Carries the lid of a bench centrifuge and stops it when open. Datum: x right, y rearward, z up from the bench, in mm.
- Base plate: top at z 14, M4 threads at (±20, 80), reached from above. The housing's floor lies on it, with an opening for this part at x ±29, y 73 to 95.
- Hinge pin: 4 mm, along x at y 82, z 122. The lid's hinge box lies between x ±49.5, is rounded 8 about the pin, and has its rear wall 8 behind it. The lid must stop at 85° open; its box is ribbed inside at x ±39.5 and ±44.
- A lid spring's leg presses rearward at x -6, y 90.5, z 103.
- A guard ring bulges back to y 90.5 at the middle, z 64 to 99. At x ±50 it reaches back to y 77.
- A switch and a socket reach forward from the rear wall within x ±19, z 32 to 52.
- Warm air leaves between the hinge ends, above z 106.
- The housing's rear wall starts at y 99 in the middle. It curves forward at the sides: to y 95 at x ±28 by the floor, and to about y 94 at x ±38, z 30.
- Load: 50 N pressed on the lid.

One folded sheet does the whole job: a foot on the plate, an upright behind the lid's hinge, and two ears folded forward to hold the pin. It's S355, 3 mm thick, laser cut, bent with a 3 mm radius and zinc plated. A single blank keeps both ears and both stops in line with no welding.

The upright's front face stands at y 90.5, where the spring's leg needs its rest. Two horns on its top edge, at x ±36 to 47, end at z 114.5. There the rear wall of the hinge box lands on them at 85°, right by the lid's ribs.

Between the horns the sheet stops at z 106 to let the air out. Two windows relieve the upright: a lower one for the switch and socket, and an upper one for the guard ring. The pin holes are 4.3 mm, easy to fit after plating.

The part in CadQuery (millimetres):

```python
"""Hinge bracket."""

import cadquery as cq
from math import cos, radians, sin

BASE_Z = 8
BASE_T = 6
FLOOR_Z = BASE_Z + BASE_T
HINGE_Y, HINGE_Z, DOOR_OPEN, PIN_D = 82, 122, 85, 4  # pin and stop
BOX_X, BOX_R, EAR_R, POST_Y, POST_T = 50, 8, 5, 90.5, 3  # half the room between the ears for the lid's hinge box, and the box's rounding; ears and plate of the bracket
POST_FEET = [(-20, 80), (20, 80)]
GUARD_Z = 64
GUARD_H = 35


def k_factor(t, r):
    return 0.38 if r <= t else 0.43 if r <= 3 * t else 0.5


def bend_zone(t, r, angle=90):
    return radians(abs(angle)) * (r + k_factor(t, r) * t)


def mirrored(half):
    return half + [(-x, y) for x, y in reversed(half)]


def line_of(outside, t, r=None):
    """A square bend: its line in the flat, and a flap's place in the flat less its distance from the bend's outer face."""
    zone, corner = bend_zone(t, r or t), t + (r or t)
    return outside - corner + zone / 2, outside - 2 * corner + zone


def hinge_bracket():
    """Drawn flat on its back; foot and ears fold up.

    The program's x is the brief's x, its y is the brief's z, and its z runs forward from the upright's rear face at y 93.5.
    """
    ear, reach = line_of(BOX_X + POST_T, POST_T)
    foot, toe = line_of(-FLOOR_Z, POST_T)
    back = POST_Y + POST_T
    eye, end = reach + back - HINGE_Y, -toe - back + 74
    stop = HINGE_Z - (BOX_R + 0.2 - (POST_Y - HINGE_Y) * cos(radians(DOOR_OPEN))) / sin(radians(DOOR_OPEN))  # two horns stop the door
    half = [(28, end), (28, 22), (38, 30), (42, 60), (42, 84), (eye + 3, 84), (eye + 3, 101), (eye + EAR_R, 110), (eye + EAR_R, HINGE_Z + 2), (eye + 2, HINGE_Z + EAR_R),
            (eye - 2, HINGE_Z + EAR_R), (eye - EAR_R, HINGE_Z + 2), (eye - EAR_R, 104), (47, 104), (47, stop), (36, stop), (30, 106)]
    windows = (
        cq.Workplane("XY").center(0, (29 + 56) / 2).rect(42, 56 - 29).extrude(POST_T)
        .union(cq.Workplane("XY").center(0, GUARD_Z + GUARD_H / 2).rect(52, GUARD_H + 4).extrude(POST_T))
    )
    flat = (
        cq.Workplane("XY").polyline(mirrored(half)).close().extrude(POST_T)
        .cut(windows)
        .edges("|Z").fillet(1.5)
        .faces(">Z").workplane(origin=(0, 0, 0))
        .pushPoints([(-eye, HINGE_Z), (eye, HINGE_Z)]).hole(PIN_D + 0.3)
        .pushPoints([(x, -toe - back + y) for x, y in POST_FEET]).hole(4.5)
    )

    # the bend zones part the flat into plate, foot and ears
    zone = bend_zone(POST_T, POST_T)
    strips = (
        cq.Workplane("XY").pushPoints([(-ear, 94), (ear, 94)]).rect(zone, 20.2).extrude(POST_T)
        .union(cq.Workplane("XY").center(0, -foot).rect(56.2, zone).extrude(POST_T))
    )
    pieces = flat.cut(strips)
    plate = pieces.solids("not (<X or >X or <Y)")

    # each bend turns about an axis at the inner radius above the sheet
    axis_z = 2 * POST_T
    foot_y = -foot + zone / 2
    foot_bend = (
        cq.Workplane("XZ", origin=(0, foot_y, 0))
        .moveTo(-28, 0).rect(56, POST_T, centered=False)
        .revolve(90, (1, axis_z), (0, axis_z))
    )
    foot_flap = (
        pieces.solids("<Y")
        .translate((0, zone, 0))
        .rotate((1, foot_y, axis_z), (0, foot_y, axis_z), 90)
    )

    ear_x = ear - zone / 2
    ear_bend = (
        cq.Workplane("YZ", origin=(ear_x, 0, 0))
        .moveTo(84, 0).rect(20.1, POST_T, centered=False)  # runs 0.1 into the corner fillet
        .revolve(90, (1, axis_z), (0, axis_z))
    )
    ear_flap = (
        pieces.solids(">X")
        .translate((-zone, 0, 0))
        .rotate((ear_x, 1, axis_z), (ear_x, 0, axis_z), 90)
    )
    ears = ear_bend.union(ear_flap).mirror("YZ", union=True)

    return plate.union(foot_bend).union(foot_flap).union(ears)


result = hinge_bracket()
```
